A low transport robot needs a cross wall near its front, between a base plate (top face 30 mm above the floor, 7.9 mm thick) and a top plate (underside at 216 mm) that brings down up to 3.8 kN. Heights are from the floor, widths from the centre line.

Two rocking arms, 35 mm wide and centred at ±200 mm, pass through it between heights 49 and 138 mm. They move 4.5 mm up and down there and are lowered in from above. A flat cable bundle, 200 × 25 mm, passes in the middle at height 56 mm. Behind the wall a cable shelf, 4.8 mm thick with its top at 84 mm, needs support. The bodywork is held to the front face by M5 screws at ±160 mm, height 197 mm; its sides stand at ±286 mm inside, and above 163 mm its rounded fold comes in to 276 mm. 25 a year.

Two arms that drop in from above decide the shape: a flat wall with two slots open at the top. I cut it from 6.35 mm S235 by laser and weld it into the frame. The load is no issue, since 3,800 N on the 139 mm left between the slots and the cable window is about 4 MPa; the thickness gives the M5 threads eight turns and a sound weld.

The slots are 41 mm wide, 3 mm clear of each side of an arm, and start at 39 mm, so an arm at its lowest still has over 5 mm below it. The 9 mm sill left under each slot ties the outer uprights to the middle.

The cable window is 220 × 33 mm with 10 mm corners, which leaves room for an edge lining. Two 40 mm tenons set the wall in the base plate, and two small slots take tenons of the shelf. The upper outer corners are cut back to 272 mm, clear of the bodywork's fold.

The part in CadQuery (millimetres):

```python
"""Front bulkhead, drawn flat: y is the height from the floor, which the comments call z, and the front face lies at z = T_WALL.
The rockers drop into its two slots."""

import cadquery as cq

T_FLAT = 4.76
T_WALL = 6.35
T_PLATE = 7.94
BODY_W = 576
RIM_Z = 224
FLAP_SCREW = (160, 197)  # x and z of the screws that hold the bodywork
HEIGHT = 260
BASE_Z = 30
TOP_Z = RIM_Z - T_PLATE
BULKHEAD_W, BULKHEAD_WINDOW = 560, (220, 40, 73)  # window width, from z, to z
BULKHEAD_RELIEF = (272, 158)  # clear of the bodywork's fold: from x, from z
WINDOW_R = 10
ARM_SLOT = (41, 39)  # in the front bulkhead: width, from z
SHELF_Z = 84
SHELF_TENON = (60, 20)
TENON_X, TENON_W, TENON_PLAY = 80, 40, 0.2
CASTER_X = 200


def pair(x, y):
    return [(-x, y), (x, y)]


def span(x0, x1, y0, y1, r=0):
    """A plate between two x and two y, as thick as the wall."""
    plate = (
        cq.Workplane("XY")
        .center((x0 + x1) / 2, (y0 + y1) / 2)
        .rect(abs(x1 - x0), abs(y1 - y0))
        .extrude(T_WALL)
    )
    return plate.edges("|Z").fillet(r) if r else plate


SIDES = [1, -1]  # right, left

slots = [-CASTER_X, CASTER_X]

wall = span(-BULKHEAD_W / 2, BULKHEAD_W / 2, BASE_Z, TOP_Z)
for x in (-TENON_X, TENON_X):
    wall = wall.union(span(x - TENON_W / 2, x + TENON_W / 2, BASE_Z - T_WALL, BASE_Z))

width, low, high = BULKHEAD_WINDOW
wall = wall.cut(span(-width / 2, width / 2, low, high, WINDOW_R))
for side in SIDES:
    wall = wall.cut(span(side * BULKHEAD_RELIEF[0], side * BODY_W, BULKHEAD_RELIEF[1], HEIGHT, 3))

wall = (
    wall.faces(">Z")
    .workplane(origin=(0, 0, T_WALL))
    .pushPoints(pair(*FLAP_SCREW))
    .hole(5)
    .faces(">Z")
    .workplane(origin=(0, 0, T_WALL))
    .pushPoints(pair(SHELF_TENON[0], SHELF_Z - T_FLAT / 2))
    .rect(SHELF_TENON[1] + 2 * TENON_PLAY, T_FLAT + 2 * TENON_PLAY)
    .cutThruAll()
)

for x in slots:
    wall = wall.cut(span(x - ARM_SLOT[0] / 2, x + ARM_SLOT[0] / 2, ARM_SLOT[1], HEIGHT, 3))

result = wall
```
